- Fixes a pumping duct to the back of a vacuum chamber, so that it can be unbolted.
- Datum: the duct's axis on the chamber's flat rear face; x across, y up, mm.
- Chamber: an 82 mm hole on the axis. Round it lies a groove, 4.6 wide on a mean diameter of 96, with a 3.55 mm rubber ring that must be squeezed until metal meets metal.
- The chamber has M6 threads at x ±70, y ±35, which take 8 of screw.
- Duct: 304 stainless tube, 88.9 outside and 84.7 inside, square to the face. Its far end is held by a valve body with its own fixings.
- Air pressure presses the joint together with about 0.7 kN.
- High vacuum inside, room air outside.
- Quantity: 60 a year.

The four threads form a 140 × 70 rectangle, so a rectangular plate covers them with less metal than a disc. It is milled from 304 plate, the same steel as the tube that is welded into it, and measures 160 × 110 × 12 with 10 mm corners. The height leaves 4.7 of flat face beyond the ring's groove; the width leaves 10 beyond the screw centres.

The bore is stepped. For the first 4 from the sealing face it is 84.7, flush with the inside of the tube; behind that, an 89.1 socket 8 deep takes the tube's end. The step stops the tube short of the sealing face. It also leaves a 3.3 wide land inside the ring's groove, where a straight 89.1 bore would leave only 1.15.

A socket of 88.9 would have no clearance on the tube, whose outside may itself be some tenths over 88.9, so the end might not go in. The socket is therefore bored to 0.2 over the tube's measured outside: 89.1, as in the program, for a tube of exactly 88.9. The weld runs round the inside, at the step, so that the gap behind it opens to the room and not to the vacuum.

With 12 of thickness, M6 × 20 screws enter the chamber by the 8 that its threads allow. The holes are 6.6.

The part in build123d (millimetres):

```python
"""Duct flange."""

from math import dist
from build123d import *

UP = (0, 0, 1)
RIGHT = (1, 0, 0)
BACK = (0, 1, 0)
ORIGIN = (0, 0, 0)
HOME = Location()
ADD, CUT = Mode.ADD, Mode.SUBTRACT
CLEARANCE = {2: 2.4, 2.9: 3.4, 3: 3.4, 4: 4.5, 4.2: 4.8, 5: 5.5, 6: 6.6, 8: 8.4, 10: 11}
CAP_HEAD = {2: 3.8, 3: 5.5, 4: 7, 5: 8.5, 6: 10, 8: 13, 10: 16}


class Bolts:
    """A set of like screws: thread, length, what they clamp, where their heads bear, and how deep these are sunk."""
    def __init__(self, m, length, grip, places, sink=0, kind="ISO4762"):
        self.m, self.length, self.grip = m, length, grip
        self.places, self.sink, self.kind = places, sink, kind


def facing(way, point=ORIGIN):
    """A place whose z axis points that way; its x axis is level."""
    across = Vector(UP).cross(Vector(way))
    return Plane(point, across if across.length > 1e-6 else RIGHT, way).location


def grid(seat, xs, ys, z=0):
    return [seat * Pos(x, y, z) for x in xs for y in ys]


def about(half, middle=0):
    return (middle - half, middle + half)


BEAM_X, BEAM_Y = -18, 280  # places the chamber in the whole machine; cancels out of the part
CHAMBER_Y = (-90, 108)
DUCT_Z = 885
DUCT_D = 88.9
DUCT_BORE = 84.7
SOCKET_PLAY = 0.2  # the socket is bored so much over the tube's measured outside
DUCT = facing(BACK, (BEAM_X, BEAM_Y + CHAMBER_Y[1], DUCT_Z))
DUCT_BOLTS = Bolts(6, 20, 12, grid(DUCT, about(70), about(35), 12))
SKETCH_PLANE = {"x": Plane.YZ, "y": Plane.XZ, "z": Plane.XY}
STANDING = (Align.CENTER, Align.CENTER, Align.MIN)


def outline(points):
    """A closed sketch through (u, v) or (u, v, corner radius)."""
    corners = [p[:2] for p in points]
    area = sum(a[0] * b[1] - a[1] * b[0] for a, b in zip(corners, corners[1:] + corners[:1]))
    with BuildSketch() as sketch:
        Polygon(*(corners if area > 0 else corners[::-1]), align=None)
        for radius in sorted({p[2] for p in points if len(p) > 2 and p[2]}):
            fillet([v for v in sketch.vertices() if any(p[2:] == (radius,) and dist(p[:2], (v.X, v.Y)) < 1e-4 for p in points)], radius)
    return sketch.sketch


def prism(axis, points, span, mode=ADD, seat=HOME):
    """An outline in the other two axes, extruded over span along the axis."""
    start = -max(span) if axis == "y" else min(span)
    extrude(seat * SKETCH_PLANE[axis].offset(start).location * outline(points), abs(span[1] - span[0]), mode=mode)


def block(x, y, z, mode=ADD, r=0, axis="z", seat=HOME):
    """A block between limits; r rounds its edges along the axis."""
    u, v, span = {"x": (y, z, x), "y": (x, z, y), "z": (x, y, z)}[axis]
    prism(axis, [(u[0], v[0], r), (u[1], v[0], r), (u[1], v[1], r), (u[0], v[1], r)], span, mode, seat)


def boss(d, span, *places, mode=ADD):
    """A cylinder at each place, over span along its z."""
    with Locations(*[place * Pos(0, 0, min(span)) for place in places or [HOME]]):
        Cylinder(d / 2, abs(span[1] - span[0]), align=STANDING, mode=mode)


def bore(d, span, *places):
    boss(d, span, *places, mode=CUT)


def revolved(points, mode=ADD, seat=HOME):
    """A closed profile of (radius, z) or (radius, z, corner radius), turned about z."""
    revolve(seat * Plane.XZ.location * outline(points), Axis.Z.located(seat), mode=mode)


def turned(start, *steps, lead=(0, 0), mode=ADD, seat=HOME):
    """A stepped round from z = start: each step is (diameter, to z), or (diameter, end diameter, to z) for a cone; lead chamfers its two ends."""
    points, z = [(0, start)], start
    for step in steps:
        points += [p for p in ((step[0] / 2, z), (step[-2] / 2, step[-1])) if p != points[-1]]
        z = step[-1]
    flare = 1 if mode == CUT else -1
    if lead[0]:
        points[1:2] = [(points[1][0] + flare * lead[0], start), (points[1][0], start + lead[0])]
    if lead[1]:
        points[-1:] = [(points[-1][0], z - lead[1]), (points[-1][0] + flare * lead[1], z)]
    revolved(points + [(0, z)], mode, seat)


def local(seat, places):
    return [seat.inverse() * place for place in places]


def pierce(seat, *sets):
    """Clearance holes and counterbores for these screws, in the piece that sits at seat."""
    for screws in sets:
        bore(CLEARANCE[screws.m], (-screws.grip - 0.1, 0.1), *local(seat, screws.places))
        if screws.sink:
            bore(CAP_HEAD.get(screws.m, 8) + 1, (0, screws.sink), *local(seat, screws.places))


with BuildPart() as part:
    block(about(80), about(55), (0, 12), r=10)
    turned(0, (DUCT_BORE, 4), (DUCT_D + SOCKET_PLAY, 12), mode=CUT)
    pierce(DUCT, DUCT_BOLTS)

result = part.part
```
